Through this window a burette user checks the glass cylinder for air bubbles. It closes an opening in the front housing.

Positions are from the cylinder's axis and the opening's middle height:
- The housing's outer surface is 37 mm forward at the middle, curved from side to side (about 6.7 mm further back at 17 mm to either side), and leans outward going up by about 3.3 mm in 23.
- Recess: 34.2 x 37.2 mm, corners 3.1, 1.2 mm deep. The opening behind it is 31.6 x 34.6 mm.
- Inside, ribs 10 mm wide stand above and below the opening. Their inner ends are 27 mm forward, with about 34.9 mm between them there.
- Fitted from outside without tools, glue or screws; flush with the housing.
- Splashes of dilute acid, base and alcohol; wiped often.
- Yearly need: 10,000.

Alcohol can craze acrylic and polycarbonate, so I choose PMP, a clear plastic that stands the splashes. It is moulded in a polished cavity.

The pane is 34 × 37 mm and 1.2 mm thick, with 0.1 mm of play all round. It follows the housing's curve and lean, so it sits flush.

Two clips, 6 mm wide, reach back through the opening and hook behind the ribs. Their barbs stand 0.7 mm proud and are ramped for pushing in. The mould frees them with slides.

Because the housing leans, the lower clip is the shorter, about 7 mm from pane to barb. Passing the opening's edge bends it 0.6 mm, which strains its 1.44 mm root by 1.5 × 1.44 × 0.6/7² = 2.6 %. That is acceptable for one quick snap, but it is the place to test, and the window should not be taken out often.

The part in CadQuery (millimetres):

```python
"""Front window. Heights count from the housing's lower edge, 65.5 below the opening's middle; the front is toward -Y."""

from math import radians, tan
import cadquery as cq

SEAM = 7
WALL, TOP = 2.4, 203
# height, half width, front, fullness
SHELL = [(-3, 26.3, -27.2, 0.57), (21, 28.5, -30.5, 0.57), (44, 30.3, -34, 0.58), (67, 31.4, -37.3, 0.58), (90, 32.1, -40.6, 0.58),
         (113, 32.6, -42.6, 0.62), (136, 33, -42.6, 0.72), (158, 33.5, -42, 0.82), (180, 33.9, -41, 0.9), (TOP, 34, -40, 0.92)]
ROOF = 7  # fall of the top, to the front
w, h, middle, catch = 34, 37, 65.5, -27  # width, height, middle, where the clips catch


def seam_y(h):
    return SEAM - max(60 - h, 0) ** 2 / 720


def skin(wall):
    """The front half of the housing, wall inside its surface, running 1 past the seam."""
    wires = []
    for h, half, front, k in SHELL:
        y0, fall = seam_y(h) + 1, tan(radians(ROOF)) * (max(h, 0) / TOP) ** 2
        w, d = half - wall, abs(front - y0) - wall

        def spot(u, v):
            return cq.Vector(u, y0 - v, h - wall * (h == TOP) - fall * (v - 1))

        arcs = [
            cq.Edge.makeBezier([spot(s * w, 0), spot(s * (w - 0.025 * k * d), k * d), spot(s * k * w, d), spot(0, d)])
            for s in (1, -1)
        ]
        wires.append(cq.Wire.assembleEdges([*arcs, cq.Edge.makeLine(spot(-w, 0), spot(w, 0))]))
    return cq.Workplane(obj=cq.Solid.makeLoft(wires))


def clip_room(s):
    """The room over the barb of the lower (-1) or upper (1) clip; it leaves a flat land on the pane."""
    edge = middle + s * h / 2
    strip = skin(WALL / 2).intersect(cq.Workplane().box(6, 60, 1.6).translate((0, -30, edge - s * 0.8)))
    y0, y1 = strip.val().BoundingBox().ymin - 0.05, catch + 0.65
    return cq.Workplane().box(6, y1 - y0, 31.6).translate((0, (y0 + y1) / 2, edge + s * 14.2))


pane = cq.Workplane("XZ", origin=(0, -15, middle)).rect(w, h).extrude(35).edges("|Y").fillet(3)
result = pane.intersect(skin(0)).cut(skin(WALL / 2))

# clips
for s in (-1, 1):
    edge = middle + s * (h / 2 - 1.3)
    points = [
        (-50, 0),
        (catch - 0.15, 0),
        (catch + 0.5, 0.7),
        (catch + 0.8, 0.7),
        (catch + 2.2, -0.2),
        (catch + 2.2, -1.1),
        (-50, -2.1),
    ]
    clip = (
        cq.Workplane("YZ", origin=(-3, 0, 0))
        .polyline([(y, edge + s * v) for y, v in points])
        .close()
        .extrude(6)
        .intersect(skin(WALL * 0.2))
    )
    result = result.cut(clip_room(s)).union(clip)
```
